This part closes the open side of the right knee's drive housing on an exoskeleton, facing the wearer's leg. Positions are from the knee axis; heights are from the housing's rim.
- Housing: 120 mm wide, round below the axis, ending 250 mm above it. Behind the knee it has a 12 mm radius notch, centred 50.9 mm back and 50.9 mm up.
- Threads: M3 at 52 mm either side, 92 and 242 mm up, and at 38.5 mm either side, 38.5 mm down.
- A spinning motor, 90 mm across, stands 3 mm above the rim.
- A brake lever curves round the motor, 47 to 55 mm from the axis, and ends 0.5 mm below the rim. Only this part keeps it on its pin.
- A cuff bracket is clamped on top by four M4 screws, 52 mm either side, 105 and 125 mm up. It passes on 800 N.
- The wearer's knee leaves 10 mm above the rim.
- 40 a year.

The cuff bracket is clamped through this cover, so the cover has to be flat and must not creep. Plastic would let the four M4 screws go slack. I mill it from 10 mm 6061 plate, down to 3 mm outside the bulge, to the housing's own outline with its notch.

The motor needs a bulge. It is 100 mm across and 5 mm high, hollowed to 47 mm radius and 6 mm above the rim, which leaves 2 mm round the motor and 3 mm over it under a 2 mm skin. The total of 8 mm stays within the 10. A 50 mm wide neck, hollowed too, runs up from the bulge to 88 mm. Beside it, beyond 47 mm radius, the underside is flat, and there it lies over the brake lever and holds it down with 0.5 mm of play.

Higher up, the plate is thinned to 1.5 mm between the screw rows to save mass. Six countersunk M3 screws hold it, and the bulge's edge is chamfered by 2 mm towards the leg.

The part in build123d (millimetres):

```python
"""Right inner cover. x runs forward and y down from the knee axis, so heights up the thigh are negative; z runs from the housing's rim toward the leg."""

import math
from build123d import *

CUT = Mode.SUBTRACT
RIGHT = -1
DOWN = (Align.CENTER, Align.CENTER, Align.MAX)
CLEAR = {3: 3.4, 4: 4.5, 5: 5.5, 6: 6.6}
JOINT_R = 60
WALL = 3
FRAME_H = 30
COVER_SKIN = 2
EAR_R = 7.5
LOWER_L = 250
NOTCH_R = 12  # lets the knee bracket fold in
INNER_T, BULGE_R, BULGE_H, NECK_W, NECK_END = 3, 50, 5, 50, -88
INNER_CORNERS, INNER_LUG_R, INNER_LUGS = [(52, -92), (52, -242)], 54.5, (45, 135)
SPACER_T = 8
SPACER_X = 52
SPACER_EAR = 20
THIGH_CUFF = dict(at=-125, face=FRAME_H + INNER_T + SPACER_T, arm=30, screws=4, holes=5, back=66, centre=138, down=-24, high=136,
                  half=[(5, 24, 60), (36, 132, 35), (36, 24, 60)], tongue=4, grip=204, sewn=2, ends=[(229, -22), (159, 25)])


def sin(a): return math.sin(math.radians(a))


def cos(a): return math.cos(math.radians(a))


def tan(a): return math.tan(math.radians(a))


def polar(r, a): return r * cos(a), r * sin(a)


def both(*points): return [(k * x, y) for x, y in points for k in (-1, 1)]


def spots(points, z, way=1):
    """Mouths of holes, and seats of their screws, on a face at z that looks up (1) or down (-1)."""
    return [Location((x, y, z), (0 if way > 0 else 180, 0, 0)) for x, y in points]


def drilled(places, d, depth):
    with Locations(*places):
        Cylinder(d / 2, depth, align=DOWN, mode=CUT)


def countersunk(places, m, depth):
    """For ISO 10642 heads."""
    drilled(places, CLEAR[m], depth)
    with Locations(*places):
        Cone(m / 2, 1.12 * m, 0.62 * m, align=DOWN, mode=CUT)


def patch(x0, x1, y0, y1, r=0, mode=Mode.ADD):
    with Locations(((x0 + x1) / 2, (y0 + y1) / 2)):
        RectangleRounded(abs(x1 - x0), abs(y1 - y0), r, mode=mode) if r else Rectangle(abs(x1 - x0), abs(y1 - y0), mode=mode)


def kinks(plan):
    """The vertices at which a sketch's outline has a corner."""
    ends = [(e @ t, e % t) for e in plan.edges() for t in (0, 1)]
    ways = lambda v: [way for at, way in ends if (at - Vector(v)).length < 1e-4]
    return [v for v in plan.vertices() if abs(ways(v)[0].dot(ways(v)[1])) < 0.999]


INNER_SCREWS = both(*INNER_CORNERS) + [polar(INNER_LUG_R, a) for a in INNER_LUGS]
SPACER_HOLES = both((SPACER_X, 0), (SPACER_X, SPACER_EAR))
SPACER_SCREWS = [(x, y + THIGH_CUFF["at"]) for x, y in SPACER_HOLES]


def lower_plan(side):
    """The outline of the lower frame and its cover, notched behind the knee."""
    hand = lambda x, y: (side * x, y)
    notch = Vector(polar(JOINT_R + NOTCH_R, -45))
    x, y, _ = notch + Vector(polar(NOTCH_R, 240))
    with BuildSketch() as plan:
        with BuildLine():
            ThreePointArc(hand(*polar(JOINT_R, -45)), (0, JOINT_R), hand(-JOINT_R, 0))
            ThreePointArc(hand(*polar(JOINT_R, -45)), hand(notch.X - NOTCH_R, notch.Y), hand(x, y))
            FilletPolyline(hand(x, y), hand(JOINT_R, y - (JOINT_R - x) * tan(30)), hand(JOINT_R, -LOWER_L), hand(-JOINT_R, -LOWER_L), hand(-JOINT_R, 0), radius=EAR_R)
        make_face()
    return plan.sketch


def keyhole(inset):
    with BuildSketch() as plan:
        Circle(BULGE_R - inset)
        patch(inset - NECK_W / 2, NECK_W / 2 - inset, NECK_END + inset, 0, 10 - inset)
        fillet(kinks(plan), 8.5 + inset)
    return plan.sketch


side = RIGHT

with BuildPart() as cover:
    extrude(lower_plan(side), INNER_T, dir=(0, 0, 1))
    chamfer(cover.edges().group_by(Axis.Z)[-1], 1)
    extrude(keyhole(0), INNER_T + BULGE_H)
    chamfer(cover.edges().group_by(Axis.Z)[-1], 2)
    extrude(keyhole(WALL), INNER_T + BULGE_H - COVER_SKIN, mode=CUT)
    with BuildSketch():
        patch(-46, 46, WALL - LOWER_L, NECK_END - WALL, 6.5)
    extrude(amount=INNER_T / 2, mode=CUT)
    countersunk(spots(INNER_SCREWS, INNER_T), 3, INNER_T)
    drilled(spots(SPACER_SCREWS, INNER_T), CLEAR[4], INNER_T)

result = cover.part
```
